One side of a rolling drone hangs on this half axle. Distances are from the craft's middle; "below" is the underside.

- Two ball bearings, 20 mm bore, at 93.3 and 370 mm, slid on from the outer end.
- Mounting blocks with 3 mm dowels from below at 41 and 65 mm.
- Collars with 2 mm screw tips from below at 81.8, 104.8, 358.5 and 381.5 mm.
- A rotor-arm bracket with a 3 mm pin right across at 222.5 mm, and a 19 x 9 mm wire opening below, centred at 208.5 mm.
- Six 2 mm wires run inside from the inner end to that opening. Their 13.2 x 5.3 mm connectors pass through it.
- Stops at 28.2 and 384 mm.
- Loads: 131 N upward at 212 mm in a landing; 1.27 N·m of twist from the arm.
- Dowels and pin must line up, since they set the rotors' angle. Ten a year, as light as possible.

The wires make it a tube, and the bearings fix its outside. Drawn 7075-T6 is sawn to 355.2 mm, 0.3 mm clear of each stop, and ground to 19.96 mm so that the bearings slide along it. A short taper at each end starts them.

The bore is 19 mm, leaving a 0.48 mm wall. The dowel hole at 65 mm is the worst place: 131 N × 147 mm gives 19.3 N·m and about 160 MPa on the net section, against a yield near 500. The hole's edge sees more. The arm's 1.27 N·m twists the tube only about 0.16 degrees between the blocks and the pin.

The window and screw holes are cut in the lower wall only, so the upper wall stays whole except at the pin. All holes are milled in one set-up, which puts dowels and pin in one plane. Dowel and pin holes are 3.03 mm. The screw holes are 2.1 mm, so the tips stand free and don't squeeze the thin wall.

CAD program (CadQuery, mm):

```python
"""Axle."""

import cadquery as cq

WIDTH = 770
CAGE_X = 212  # rotor arm and landing load, from the middle
AXLE_D, AXLE_WALL, AXLE_FIT = 20, 0.5, 0.04  # ground under size, so that bearings 6704 slide along it
AXLE_TAPER = (0.2, 0.6)  # lead-in at the tube's ends, on the radius and along it
SLIDE = 0.1
REAMED = 0.03
FORK_R, FORK_H = 180, 101
OUTER_R, OUTER_H = 90, 158  # the outer bearing lies OUTER_H outward of CAGE_X
INNER_R = 152  # gives INNER_H, by which the inner bearing lies inward of CAGE_X
INNER_H = FORK_H + (OUTER_H - FORK_H) * (FORK_R - INNER_R) / (FORK_R - OUTER_R)
CAP_WALL = 1
CAP_GAP = 0.3
COLLAR_SCREW_H = 11.5
PLATE_L = 110
BLOCK_L = 28
BLOCK_X = PLATE_L / 2 - BLOCK_L / 2
BLOCK_LIP = 1.2
BLOCK_GAP = 0.3  # between the tube's inner end and its stop, since the dowels alone place the blocks along the tube
AXLE_START = PLATE_L / 2 - BLOCK_L + BLOCK_LIP + BLOCK_GAP
AXLE_L = WIDTH / 2 - CAP_WALL - CAP_GAP - AXLE_START
KEY_D = 3
FRAME_X = 65
PIN_X = 10.5
WINDOW = (19, 9)
WINDOW_X = -3.5
STUB_D = 2
AXLE_DOWELS = (BLOCK_X, FRAME_X)  # holes from below
AXLE_SCREWS = [CAGE_X + hub + side * COLLAR_SCREW_H for hub in (-INNER_H, OUTER_H) for side in (-1, 1)]
AXLE_R, AXLE_END = (AXLE_D - AXLE_FIT) / 2, AXLE_START + AXLE_L
AXLE_OUTSIDE = [(AXLE_START, AXLE_R - AXLE_TAPER[0]), (AXLE_START + AXLE_TAPER[1], AXLE_R), (AXLE_END - AXLE_TAPER[1], AXLE_R), (AXLE_END, AXLE_R - AXLE_TAPER[0])]

axle = (
    cq.Workplane("XY")
    .polyline([(x, AXLE_D / 2 - AXLE_WALL) for x in (AXLE_START, AXLE_END)] + AXLE_OUTSIDE[::-1])
    .close()
    .revolve(360, (0, 0, 0), (1, 0, 0))
    .pushPoints([(x, 0) for x in AXLE_DOWELS])
    .circle((KEY_D + REAMED) / 2)
    .cutBlind(-AXLE_D)
    .pushPoints([(x, 0) for x in AXLE_SCREWS])
    .circle((STUB_D + SLIDE) / 2)
    .cutBlind(-AXLE_D)
    .pushPoints([(CAGE_X + WINDOW_X, 0)])
    .slot2D(*WINDOW)
    .cutBlind(-AXLE_D)
    .pushPoints([(CAGE_X + PIN_X, 0)])
    .circle((KEY_D + REAMED) / 2)
    .cutBlind(AXLE_D, both=True)
)

result = axle
```
